A gull-wing door frame needs a level member at waist height, to which door glass and lower panel are both taped with strip 25 wide on its outboard face. With x from the nose, its middle lies at z 760, two 8 mm hanging arms meet its inboard side near x 829 and x 1321, an upright post stands below it at x 1022, and another closes the frame with its front face at x 1505, its middle 3.8 mm further inboard than the rail's. The passenger shuts the door by a strap screwed down on top at x 1070, with a pull of up to 200 N; the yearly number is 40.

The tape decides the section: it needs a flat face 25 wide, so I take 25 × 25 × 2 square tube in 6061, which also welds easily to posts and arms.

The strap pulls between the two hanging arms, which are 492 mm apart. That gives about 25 N m. The strap's hole weakens the top wall just there, and the stress is still only some 25 MPa.

The strap needs a thread, and a 2 mm wall is too thin to tap. I drill a 9 mm hole through the top wall only, for an M6 blind rivet nut. The lower wall stays whole.

The rail is 705 long with square ends. The rear end butts on the post and is welded to it at the top, the bottom and the inboard side; its outboard wall passes 1.8 mm clear of the post. The front end runs about 25 mm past the front arm, which leaves room for a weld on both sides of the arm, and it stays open for a plastic plug.

The part in FreeCAD (millimetres):

```python
"""Waist rail, drawn along x from the middle of its front end, which lies at x 800, z 760 in the pod."""

import FreeCAD as App
import Part
from FreeCAD import Vector

TUBE_WALL = 2
RAIL = 25
WAIST_RAIL_X = 800
DOOR_FRAME_X = (1010, 1530)
PULL_X = 1070
RIVET_NUT = (9, 14, 7.2)
UP = Vector(0, 0, 1)

length = DOOR_FRAME_X[1] - RAIL - WAIST_RAIL_X
inside = RAIL - 2 * TUBE_WALL

tube = Part.makeBox(length, RAIL, RAIL, Vector(0, -RAIL / 2, -RAIL / 2))
bore = Part.makeBox(length + 2 * RAIL, inside, inside, Vector(-RAIL, -inside / 2, -inside / 2))
hole = Part.makeCylinder(RIVET_NUT[0] / 2, RAIL / 2, Vector(PULL_X - WAIST_RAIL_X, 0, RAIL / 2), -UP)

result = tube.cut(bore).cut(hole)
Part.show(result)
```
